This is the lower shell of a mist head on a disinfection robot's lifting neck. It hides electronics and lets three 24 GHz radars see out through its wall. Heights count from the neck's flat top, on the axis. A pipe with a 36 mm thread and a 56 mm shoulder clamps the shell there. Through its floor pass three 28 mm cable ways (52 mm out, at 60, 180 and 300 degrees, counted from -y toward +x), three lamp leads (52 out, at 0, 120 and 240), a 12 mm hose at (-26, 62), M3 studs at (±31, -54) and an M5 stud at (55, 0). Above, a light ring of inner radius 181.1 ends at height 106, and the shell must tuck inside it. With the neck down, a deck opening of radius 88 lies at height 2, and the deck reaches height 28 beyond radius 128. It is wiped with peroxide; 200 a year.

The radars rule out metal, and 200 large shells a year don't pay for an injection mould. The bowl is therefore thermoformed from ASA with a 3 mm wall, then routed and drilled.

Its floor has a radius of 80 mm, so it dips into the deck's 88 mm opening when the neck is down. From there the wall sweeps outward and upward. At radius 128 it is about 45 mm up, which clears the deck by some 17 mm.

The rim ends at height 113, 7 mm inside the light ring, with 0.6 mm of air between them. Water from the ring drips off outside the bowl. The last stretch opens by 3 degrees, so the shell leaves its tool. All holes lie in the flat floor, where one drilling set-up reaches them. The clamped pipe holds the bowl without screws of its own.

The part in CadQuery (millimetres):

```python
"""Head bowl. The neck's flat top, from which heights count, lies at z = 1492."""

import math
import cadquery as cq

WALL = 3  # all formed shells
DRAFT = 3
BAYS = (60, 180, 300)
NECK_LAMPS = (0, 120, 240)
BOWL_Z = 1492
LIGHT_Z = 1598
HEAD_R = 181
HEAD_LAP = 7
NECK_TUBE_OUT = 52
VOID_OUT = 52
VOID_HOLE = 28
NECK_LINES = {"feed": (8, 5.5, 47.5), "return": (8, -5.5, 47.5), "supply": (7, 4.5, 58), "bus": (4, -4, 57), "fan": (2.5, -10.5, 55.5), "parting": (2.5, 11.5, 54), "overflow": (12, -26, 62)}  # diameter, x, y
HEAD_BOARD_POSTS = ((-31, -54), (31, -54))
BASIN_KEY_AT = (55, 0)
CLEAR = {3: 3.4, 4: 4.5, 5: 5.5, 6: 6.6}


def tan(angle):
    return math.tan(math.radians(angle))


def spot(bearing, out):
    """A place on a bearing, which counts from -y."""
    angle = math.radians(bearing)
    return out * math.sin(angle), -out * math.cos(angle)


def outline(*corners):
    """A closed XZ profile through corners (x, y), or (x, y, radius) where one is rounded."""
    points = [cq.Vector(c[0], c[1]) for c in corners]
    profile = cq.Workplane("XZ")
    for k, corner in enumerate(corners):
        p, radius = points[k], corner[2] if len(corner) > 2 else 0
        a, b = (points[k - 1] - p).normalized(), (points[(k + 1) % len(points)] - p).normalized()
        half = a.getAngle(b) / 2
        reach = radius / math.tan(half)
        start, end = p + a * reach, p + b * reach
        profile = profile.lineTo(start.x, start.y) if k else profile.moveTo(start.x, start.y)
        if radius:
            middle = p + (a + b).normalized() * (radius * (1 / math.sin(half) - 1))
            profile = profile.threePointArc((middle.x, middle.y), (end.x, end.y))
    return profile.close()


def beside(corners, distance):
    """An open run of corners moved to its left, with its radii kept concentric."""
    points = [cq.Vector(c[0], c[1]) for c in corners]
    ways = [(b - a).normalized() for a, b in zip(points, points[1:])]
    moved = []
    for corner, p, a, b in zip(corners, points, ways[:1] + ways, ways + ways[-1:]):
        shift = distance / (1 + a.dot(b))
        radius = corner[2] - math.copysign(1, a.cross(b).z) * distance if len(corner) > 2 else 0
        moved.append((p.x - (a.y + b.y) * shift, p.y + (a.x + b.x) * shift, max(radius, 0)))
    return moved


def spun_wall(corners, thickness=WALL):
    """A shell of revolution whose wall lies to the left of the corners."""
    return outline(*corners, *beside(corners, thickness)[::-1]).revolve(360, (0, 0), (0, 1))


def between(low, high):
    """What lies between two heights."""
    return cq.Workplane("XY", origin=(0, 0, low)).box(800, 800, high - low, centered=(True, True, False))


BOWL = ((0, BOWL_Z), (80, BOWL_Z, 6), (86, 1507, 20), (150, 1553, 80), (HEAD_R - 1.5, 1586, 22), (HEAD_R - 0.5 + 6 * tan(DRAFT), LIGHT_Z + HEAD_LAP + 6))
OVERFLOW_WAY = (NECK_LINES["overflow"][0] + 2, [NECK_LINES["overflow"][1:]])
BOWL_HOLES = ((37, [(0, 0)]), (VOID_HOLE, [spot(a, VOID_OUT) for a in BAYS]), OVERFLOW_WAY, (8, [spot(a, NECK_TUBE_OUT) for a in NECK_LAMPS]), (CLEAR[3], HEAD_BOARD_POSTS),
              (CLEAR[5], [BASIN_KEY_AT]))

bowl = spun_wall(BOWL).intersect(between(BOWL_Z, LIGHT_Z + HEAD_LAP))
for d, places in BOWL_HOLES:
    bowl = bowl.cut(cq.Workplane("XY", origin=(0, 0, BOWL_Z - 1)).pushPoints(places).circle(d / 2).extrude(6))

result = bowl
```
